Users of an inspection crawler add accessories of their own, whose cables need a place to be tied beside the camera head. One upright has a spare hole for this.

- The upright is an aluminium plate 6 mm thick. Datum is the hole's centre on the outer face.
- The hole is 8.4 mm across and opens to the plate's rear edge through a slot 6.2 mm wide.
- The inner face can be reached with a spanner.
- The crawler's side lies 64 mm out from the datum; the post must stay inside it.
- The ties used part at 80 N, which may pull sideways at the post's very end.
- Outdoors and in salt water. 150 a year.

At 80 N on its tip the post is a small cantilever, and its root decides the size. It stands 34 mm out, so the root bends with 80 x 34 = 2,700 N·mm. The thinnest section there is the 6.4 mm thread relief, which sees 106 N/mm². 6061-T6 carries that, and anodised it stands salt water.

It is turned in one piece. An M8 stud goes through the 8.4 mm hole and takes a thin nut inside; at 8 mm it cannot slip out through the 6.2 mm slot. The post itself is a plain 12 mm cylinder, whose shoulder bears on the plate round the hole. The end is chamfered by 0.8 mm so that it doesn't cut a cable. There is no groove, so a tie keeps its place by its grip alone.

CAD program (CadQuery, mm):

```python
"""Cable post. An accessory's cable may be tied here."""

import cadquery as cq

UPRIGHT_T = 6
lead = 0.8  # lead-in chamfers

foot = (
    cq.Workplane("XY", origin=(0, 0, -UPRIGHT_T - 6))
    .circle(8 / 2)
    .extrude(UPRIGHT_T + 6 - 2)
    .faces("<Z")
    .edges()
    .chamfer(lead)
)
neck = cq.Workplane("XY", origin=(0, 0, -2)).circle(6.4 / 2).extrude(2)
post = (
    cq.Workplane("XY")
    .circle(12 / 2)
    .extrude(34)
    .edges("%CIRCLE")
    .chamfer(lead)
    .union(neck)
    .union(foot)
)

result = post
```
